- Job: the threaded outlet in the floor of a removable liquid tank.
- Datum: tank underside z = 0, on the outlet's axis.
- Tank: HDPE, 4 mm wall, 30 mm hole. Round it the floor is flat for 22 mm to each side, then slopes up.
- A bought coupling screws in from below: M16 × 1.5, thread 10 mm long, with a shoulder that squeezes a flat seal (16 × 22 mm) to 1.2 mm.
- On the robot, outlet and coupling sink into a round recess 46 mm across. A seal lies 13 mm down in it, and the coupling's 5 mm thick hexagon must stay above that seal.
- The tank must empty completely.
- Load: 2.5 kPa of liquid, and the torque of fitting the coupling by hand spanner.
- Liquid: mildly oxidising disinfectant.
- 200 a year.

A 4 mm wall is too thin for a sound M16 thread, so the boss adds material below it. It can't add any above, or liquid would stay behind. Its top therefore ends at z = 4, flush with the tank's inner floor.

Below the tank is a flange, 5 mm thick once welded. With the wall this makes 9 mm of thread, of which the coupling uses 8.8 mm after its seal, and the coupling's end stays just below the floor. The hexagon then ends at 5 + 1.2 + 5 = 11.2 mm, above the seal at 13.

The flange is 42 mm across. It fits the 44 mm of flat floor, has 2 mm of play in the recess, and gives the weld a band 6 mm wide outside the hole. A 29.9 mm spigot centres it.

HDPE is the material because only the same plastic welds to the tank. The boss is turned from rod, tapped and spin welded, so no seal is needed between it and the tank.

The flange is turned 5.5 mm thick and the spigot 3.5 mm long, to allow for the weld. As the faces melt, the boss moves up by about 0.5 mm; with 5 mm and 4 mm its top would end 0.5 mm above the floor and liquid would stay behind. Once welded, the boss reaches from z = -5 to z = 4. The program draws it in that place, with the 0.5 mm that melts still on the flange. A trial weld must confirm the 0.5 mm.

The part in build123d (millimetres):

```python
"""Outlet boss."""

from build123d import *

FEED_THREAD = 16
TANK_WALL = 4
OUTLET_HOLE, OUTLET_FLANGE = 30, (42, 5)
GLUE_PLAY = 0.1
WELD_MELT = 0.5  # the boss sinks by this much as it is spin welded; drawn unmelted, at its final height


def turned(*points):
    """The half section of a round piece, from (diameter, z) corners; a third number chamfers a corner."""
    with BuildSketch(Plane.XZ, mode=Mode.PRIVATE) as half:
        corners = [Vector(p[0] / 2, p[1]) for p in points]
        outline = []
        for k, (corner, point) in enumerate(zip(corners, points)):
            sides = (corners[k - 1], corners[(k + 1) % len(corners)])
            outline += [corner + (side - corner).normalized() * point[2] for side in sides] if point[2:] else [corner]
        Polygon(*outline, align=None)
    return half.sketch


(d, t), spigot = OUTLET_FLANGE, OUTLET_HOLE - GLUE_PLAY
with BuildPart() as boss:
    revolve(turned((FEED_THREAD, -t), (d, -t, 0.5), (d, WELD_MELT), (spigot, WELD_MELT), (spigot, TANK_WALL, 0.5), (FEED_THREAD, TANK_WALL)), Axis.Z)

result = boss.part
```
